Each corner of a toy quadcopter needs a structure that joins motor, rotor shaft and lit guard ring to the hull, and one shape has to serve all four corners: 400,000 a year. From the rotor's axis, with x toward the hull and z from the underside of the foot below the motor, a 7 mm motor 20 mm long stands at x 7.05 from z 2 to 22 and goes in from below; two flanged bushes, 3 mm across and 2 mm long, seat at z 11.6 and 21.9; the blades of a 67 mm propeller sweep above z 27; and an LED strip 3 mm wide lies at radius 38.3 on a face at z 28.9, under a snap-on cover. The motor's 4 mm pinion goes in with it and drives an 11.3 mm gear on the rotor's axis, at z 23 to 25. A cap over both sits on the pod at z 16.6 and snaps in with two beads below z 18.5, 120° to either side of x; the foot, which shuts the motor in, is screwed on from below at z 10, at x 3.6 and y ±5.6. The hull offers screw bosses at z 29.8, at x 43.2 and y ±4.6, and at x 49.6 on the centreline. At the front corners a 3.2 mm boss of the hull's top also comes down there, on z 32. At the rear corners the hull's deck lies under the arm at z 25.95; its edge, chamfered 0.6 mm, crosses at x 38.6, 19° off square, one way on the left and the other on the right. A landing pushes up with 6 N under the motor, and two 0.8 mm motor leads must reach the hull without being threaded through anything.

All the load leaves through one side, so the main member is a single arm from the pod, through the ring, into the hull. Landing gives 6 N × 36 mm = 216 N·mm at the two outer screws. The arm ends in two ears and a tongue, and the tongue's fixing 6.4 mm further in takes that moment as a couple of 34 N.

The arm is a U open downward, 4 mm wide at the pod and 8 mm under the ring. The leads are laid into it from below, one above the other, and small ribs grip them. Two more struts, 1.3 mm thick at the ring but deep, hold the rest of it.

The motor slides up a socket to a 0.9 mm lip, and six crush ribs centre it; the bushes have eight each. ABS is stiff enough and moulds thin. Every recess opens up or down, so the injection mould needs no slides. For this the four crush ribs under the motor's lip run on up to it, to z 22. If they ended at z 19.6, as the two on the gear's side do, the bore between them and the lip would be 0.08 mm deeper, and the core would scrape them as it is drawn.

The part in build123d (millimetres):

```python
"""Rotor frame."""

from functools import cache
from math import radians, tan
from build123d import *

WALL, PLATE = 0.9, 1  # of shells and of flat covers
DRAFT = 0.7  # of ribs, bosses and pins
UP = (Align.CENTER, Align.CENTER, Align.MIN)
FAR = 80
PILOT_D = 1.1
CLEAR_D = 1.6
PILOT_DEPTH = 4.8
BOSS_D = 3.2
EYE_OUT = 3.6
REAR_TURN = 199
SPOKES = (0, 120, 240)  # angles of the spar and of the two struts
RING_IN, RING_OUT = 35.8, 41
RING_BEAD = 0.45
SEAT_LOW, SEAT_TOP, SEAT_OUT = 28, 28.9, 40.2  # the flat ring under the LED strip and its cover
STRUT_TOP = [(12, 16.5), (22, 18.6), (30, 22.8), (RING_IN + 0.1, SEAT_LOW + 0.7)]
STRUT_LOW = [(12, 10.1), (23, 12.3), (32, 15.9), (37.6, 20.8), (39.6, SEAT_LOW + 0.3)]
STRUT_W = 1.3
SPAR_TOP = [STRUT_TOP[0], (22, 18.7), (30, 23.5), (34, 27.4), (RING_IN, 29.9)]
SPAR_LOW = [STRUT_LOW[0], (23, 12.3), (31, 16.2), (36, 21), (38.2, 24.6)]
SPAR_HALF, NECK_HALF, TONGUE_HALF = 2.15, 4, 2.9
SPAR_FLARE = (26.5, 35)
LUG_LOW, TONGUE_LOW, TONGUE_TOP, TONGUE_END = 26.05, 29, 33.4, 51.5
TONGUE_RAMP = (44.3, 47)  # the motor's leads come out under it
EAR_LOW, EAR_TOP = 29.8, 32
EAR_R, EAR_SIDE, HEEL_R = 43.2, 4.6, 49.6
DECK_EDGE, DECK_EDGE_R = 38.4, 1  # where a rear spar crosses the hull's side
DUCT_W, DUCT_ROOF = 1.1, 1.1  # the motor's leads are laid in from below, one over the other
PINCH_AT, PINCH_GAP = (19, 28), 0.75  # ribs that grip them there
POD_R, LOBE_R = 7.2, 5.6
POD_LOW = 10
POD_SEAM = 16.6
POD_DRAFT = 1.5
CAP_WALL = 0.95
BEAD_Z = 18.5
BEAD_W = 2.2
POD_SCREWS = [(3.6, 5.6), (3.6, -5.6)]
SPIGOT_TOP, MOTOR_RIBS = 19.6, 13  # crush ribs centre the motor from the lower height up
LIP_D, LIP_T = 5, 0.9  # the motor goes in from below and stops on this lip
TUBE_D, TUBE_BORE, TUBE_LOW, TUBE_TOP = 4.9, 2.2, 11.6, 21.9
MODULE, PINION_TEETH, GEAR_TEETH = 0.3, 11, 36
CENTRES = MODULE * (PINION_TEETH + GEAR_TEETH) / 2
MOTOR_D = 7
MOTOR_L = 20
MOTOR_LOW = 2
MOTOR_TOP = MOTOR_LOW + MOTOR_L
BUSH_D = 3
BUSH_L = 2
SEAT_GRIP = 0.07  # on crush ribs, which only centre: lip and foot shut the motor in, and the shaft's head and the gear the bushes


def post(d, low, top, draft=DRAFT, at=(0, 0)):
    """A round boss or pin, d across at top; it widens toward low, which may be the higher end."""
    height = abs(top - low)
    plane = Plane((*at, low), z_dir=(0, 0, 1 if top > low else -1))
    if not draft:
        return Solid.make_cylinder(d / 2, height, plane)
    return Solid.make_cone(d / 2 + height * tan(radians(draft)), d / 2, height, plane)


def pilot(mouth, end, at):
    """A drafted hole for a thread-forming screw, of its size halfway down."""
    draft = 0.55
    return post(PILOT_D - abs(end - mouth) * tan(radians(draft)), mouth, end, draft, at)


def rounded(solid, radius, end):
    """The solid with its lowest (0) or highest (-1) edges rounded."""
    return solid.fillet(radius, solid.edges().group_by(Axis.Z)[end])


def round_corners(sketch, corners):
    """Fillets the vertex nearest each (point, radius) of a sketch being built."""
    for corner, radius in corners:
        fillet(sketch.vertices().sort_by_distance((*corner, 0))[0], radius)


def lead_in(d, z, way, at=(0, 0), size=0.25):
    """The chamfer at the mouth of a bore that runs from z toward way."""
    return Solid.make_cone(d / 2 + size, d / 2 - size, 2 * size, Plane((*at, z), z_dir=(0, 0, way)))


def pod_body(low, top, inset=0.0):
    """The two lobes, widest at the seam."""
    radius = lambda r, z: r - inset - abs(z - POD_SEAM) * tan(radians(POD_DRAFT))
    with BuildPart() as body:
        for x, r in ((0, POD_R), (CENTRES, LOBE_R)):
            with Locations((x, 0, low)):
                Cone(radius(r, low), radius(r, top), top - low, align=UP, rotation=(0, 0, 180 * bool(x)))
    return body.part


def cap_windows():
    """In the spigot, over the outer struts; fingers of the core reach up to them through the floor."""
    with BuildPart() as windows:
        with BuildSketch(Plane.XY.offset(BEAD_Z + 0.1)):
            with PolarLocations(POD_R - CAP_WALL, 2, SPOKES[1], 2 * SPOKES[1]):
                Rectangle(1.5, BEAD_W + 0.4, align=(Align.MAX, Align.CENTER))
        extrude(amount=POD_LOW - 1 - BEAD_Z, taper=-0.5)
    return windows.part


def strut():
    """A deep, thin plate between two curves, along +x; it is widest at the ring."""
    root = POD_R - WALL / 2
    with BuildPart() as plate:
        with BuildSketch(Plane.XZ):
            with BuildLine():
                Spline(*STRUT_TOP, tangents=[(1, 0), (1, 1.2)])
                Line(STRUT_TOP[-1], STRUT_LOW[-1])
                Spline(*STRUT_LOW, tangents=[(1, 0), (0.15, 1)])
                Polyline(STRUT_LOW[0], (root, STRUT_LOW[0][1]), (root, STRUT_TOP[0][1]), STRUT_TOP[0])
            make_face()
        extrude(amount=STRUT_W, both=True)
        with BuildSketch(Plane.YZ):
            with Locations((0, SEAT_TOP)):
                Trapezoid(STRUT_W, SEAT_TOP, 90 - 0.55, rotation=180, align=(Align.CENTER, Align.MIN))
        extrude(amount=RING_OUT, mode=Mode.INTERSECT)
    return plate.part


def spar_plan():
    """Narrow at the pod, wide under the ring; the tongue is pointed, so that the two rear ones meet in the middle."""
    side = [(CENTRES, SPAR_HALF), (SPAR_FLARE[0], SPAR_HALF), (SPAR_FLARE[1], NECK_HALF), (RING_OUT - 0.1, NECK_HALF),
            (RING_OUT + 1, TONGUE_HALF), (TONGUE_END - 0.8, TONGUE_HALF), (TONGUE_END, 0.6)]
    with BuildSketch() as plan:
        Polygon(*[(x, -y) for x, y in side], *side[::-1], align=None)
        round_corners(plan, [((x, way * y), radius) for (x, y), radius in zip(side[1:3], (30, 12)) for way in (1, -1)])
    return plan.sketch


def deck_edge():
    """Room for the hull's side and deck under a rear spar, left or right; it leaves a fillet in the spar's corner."""
    with BuildPart() as room:
        with BuildSketch(Plane.XZ) as section:
            Polygon((0, LUG_LOW), (-0.15, LUG_LOW - 8), (20, LUG_LOW - 8), (20, LUG_LOW), align=None)
            round_corners(section, [((0, LUG_LOW), DECK_EDGE_R)])
        extrude(amount=3 * NECK_HALF, both=True)
    return [Location((DECK_EDGE, 0, 0), way * (REAR_TURN - 180)) * room.part for way in (1, -1)]


def boss_slot(floor, mouth, start):
    """A tapered slot that runs out of the tongue's end; it guides a boss onto the heel."""
    with BuildPart() as slot:
        with BuildSketch(Plane.XY.offset(floor)):
            with Locations((start - BOSS_D / 2 - 0.05, 0)):
                SlotOverall(20, BOSS_D + 0.1, align=(Align.MIN, Align.CENTER))
        extrude(amount=mouth - floor, taper=-8)
    return slot.part


def spar():
    widest = (SEAT_LOW + SEAT_TOP) / 2
    ramp, rise = TONGUE_RAMP, (TONGUE_LOW - LUG_LOW) / (TONGUE_RAMP[1] - TONGUE_RAMP[0])
    plan = Plane.XY.offset(widest) * spar_plan()
    with BuildPart() as beam:
        extrude(plan, amount=TONGUE_TOP - widest, taper=0.6)
        extrude(plan, amount=POD_LOW - widest, taper=0.55)
        with BuildSketch(Plane.XZ) as side:
            with BuildLine():
                Spline(*SPAR_TOP, tangents=[(1, 0), (1, 1.45)])
                Polyline(SPAR_TOP[-1], (RING_IN + 1.45, EAR_TOP), (RING_OUT + 0.2, EAR_TOP), (RING_OUT + 2, TONGUE_TOP), (FAR, TONGUE_TOP),
                         (FAR, TONGUE_LOW), (ramp[1], TONGUE_LOW), (ramp[0] - (LUG_LOW - SPAR_LOW[-1][1]) / rise, SPAR_LOW[-1][1]), SPAR_LOW[-1])
                Spline(*SPAR_LOW, tangents=[(1, 0), (0.5, 1)])
                Polyline(SPAR_LOW[0], (0, SPAR_LOW[0][1]), (0, SPAR_TOP[0][1]), SPAR_TOP[0])
            make_face()
            round_corners(side, [((RING_IN + 1.45, EAR_TOP), 1.5)])
        extrude(amount=2 * NECK_HALF, both=True, mode=Mode.INTERSECT)
        with BuildSketch(Plane.XY.offset(EAR_LOW)):
            with Locations((EAR_R, 0)):
                SlotCenterToCenter(2 * EAR_SIDE, EYE_OUT, rotation=90)
        extrude(amount=EAR_TOP - EAR_LOW)
        add([*deck_edge(), boss_slot(EAR_LOW, TONGUE_LOW - 0.5, HEEL_R), boss_slot(EAR_TOP, TONGUE_TOP + 0.5, RING_OUT)], mode=Mode.SUBTRACT)
        with Locations((HEEL_R, 0, EAR_LOW), *[(EAR_R, way * EAR_SIDE, EAR_LOW) for way in (1, -1)]):
            Cylinder(CLEAR_D / 2, EAR_TOP - EAR_LOW, align=UP, mode=Mode.SUBTRACT)
    return beam.part


def motor_bore():
    """The motor's way in from below, and the pinion's through the lip."""
    motor = (CENTRES, 0)
    return post(MOTOR_D + 0.05, POD_LOW, MOTOR_TOP, 0.5, motor) + post(LIP_D, MOTOR_TOP, MOTOR_TOP + LIP_T, 0, motor)


@cache
def make_rotor_frame():
    motor = (CENTRES, 0)
    floor = POD_SEAM - WALL / 2
    with BuildPart() as frame:
        # base of the pod, struts, spar and the ring's seat
        add(pod_body(POD_LOW, POD_SEAM))
        add([post(BOSS_D, POD_SEAM - 0.1, POD_LOW, at=at) for at in POD_SCREWS])
        add([spar(), *[strut().rotate(Axis.Z, angle) for angle in SPOKES[1:]]])
        with BuildSketch(Plane.XZ) as seat:
            with Locations((-RING_IN, SEAT_LOW)):
                Rectangle(SEAT_OUT - RING_IN, SEAT_TOP - SEAT_LOW, align=(Align.MAX, Align.MIN))
            chamfer(seat.vertices().sort_by_distance((-SEAT_OUT, SEAT_LOW, 0))[0], RING_BEAD)
        revolve(axis=Axis.Z)

        # spigot for the cap; a crescent cores it from above, and another the base from below
        add(pod_body(POD_SEAM, SPIGOT_TOP, CAP_WALL - 0.02))
        upper = post(2 * (POD_R - CAP_WALL - PLATE) - 0.3, SPIGOT_TOP, POD_SEAM)
        upper -= post(MOTOR_D + 2 * WALL, POD_SEAM, SPIGOT_TOP, at=motor)
        lower = post(2 * (POD_R - WALL) - 0.5, POD_LOW, POD_SEAM - WALL)
        lower -= post(MOTOR_D + 2 * PLATE, POD_SEAM, POD_LOW - 1, at=motor)
        lower -= [post(BOSS_D, POD_SEAM, POD_LOW - 1, at=at) for at in POD_SCREWS]
        add([upper, lower], mode=Mode.SUBTRACT)

        # shaft tube with its two bush seats, tied to the motor's socket
        add([post(TUBE_D, floor, TUBE_TOP), post(TUBE_D, floor, TUBE_LOW)])
        for end in (SPIGOT_TOP, TUBE_LOW):
            with BuildSketch(Plane.XY.offset(floor)):
                with Locations((TUBE_D / 2, 0)):
                    Rectangle(2.4, 3.6)
            extrude(amount=end - floor, taper=DRAFT)
        for end, way in ((TUBE_LOW, 1), (TUBE_TOP, -1)):
            with BuildSketch(Plane.XY.offset(end)):
                Circle(BUSH_D / 2 + 0.05)
                with PolarLocations((BUSH_D - SEAT_GRIP) / 2 + 0.4, 8):
                    Circle(0.4, mode=Mode.SUBTRACT)  # crush ribs
            extrude(amount=way * (BUSH_L + 0.2), mode=Mode.SUBTRACT)
            add(lead_in(BUSH_D, end, way), mode=Mode.SUBTRACT)
            add(post(TUBE_BORE, end, POD_SEAM - 0.3), mode=Mode.SUBTRACT)

        # the motor's socket, whose collar is open toward the gear
        with BuildSketch(Plane.XY.offset(SPIGOT_TOP)):
            with Locations(motor):
                Circle(LOBE_R - CAP_WALL - 0.1)
                Rectangle(2 * LOBE_R, 2 * LOBE_R, align=(Align.MIN, Align.CENTER), mode=Mode.INTERSECT)
        extrude(amount=MOTOR_TOP + LIP_T - SPIGOT_TOP, taper=POD_DRAFT)
        add([motor_bore(), lead_in(MOTOR_D + 0.25, POD_LOW, 1, motor)], mode=Mode.SUBTRACT)
        # four crush ribs run on up to the lip, so that the core draws; the two toward the gear are open above
        for top, count, start in ((SPIGOT_TOP, 2, 150), (MOTOR_TOP, 4, -90)):
            crush = rounded(post(0.8, MOTOR_RIBS, top, 0), 0.35, 0)
            with Locations(motor), PolarLocations((MOTOR_D - SEAT_GRIP) / 2 + 0.4, count, start, 60 * count):
                add(crush)

        # pilots for the foot, the cap's windows and the leads' duct
        add([pilot(POD_LOW, POD_LOW + PILOT_DEPTH, at) for at in POD_SCREWS], mode=Mode.SUBTRACT)
        add([cap_windows(), duct()], mode=Mode.SUBTRACT)
    return frame.part


def duct():
    """The channel for the motor's leads, open all along the underside of the spar."""
    start, knee = CENTRES + MOTOR_D / 2 + PLATE, RING_IN + 1.7
    roof = [(r + 0.2 * k, z - DUCT_ROOF) for k, (r, z) in enumerate(SPAR_TOP)]
    with BuildPart() as channel:
        with BuildSketch(Plane.XZ):
            with BuildLine():
                Spline(*roof, tangents=[(1, 0), (1, 1.3)])
                Polyline(roof[-1], (knee, EAR_LOW), (HEEL_R, EAR_LOW), (HEEL_R, POD_LOW - 1), (start, POD_LOW - 1),
                         (start + 0.1, roof[0][1]), roof[0])
            make_face()
        extrude(amount=DUCT_W, both=True)
        with BuildSketch(Plane.YZ):
            with Locations((0, EAR_TOP)):
                Trapezoid(DUCT_W + 2 * EAR_TOP * tan(radians(0.5)), EAR_TOP, 90 + 0.5, rotation=180, align=(Align.CENTER, Align.MIN))
        extrude(amount=TONGUE_END, mode=Mode.INTERSECT)
        add([post(1, SEAT_TOP, POD_LOW - 1, 0.5, (r, side * (PINCH_GAP + 1.15) / 2)) for r in PINCH_AT for side in (1, -1)], mode=Mode.SUBTRACT)
    return channel.part


result = make_rotor_frame()
```
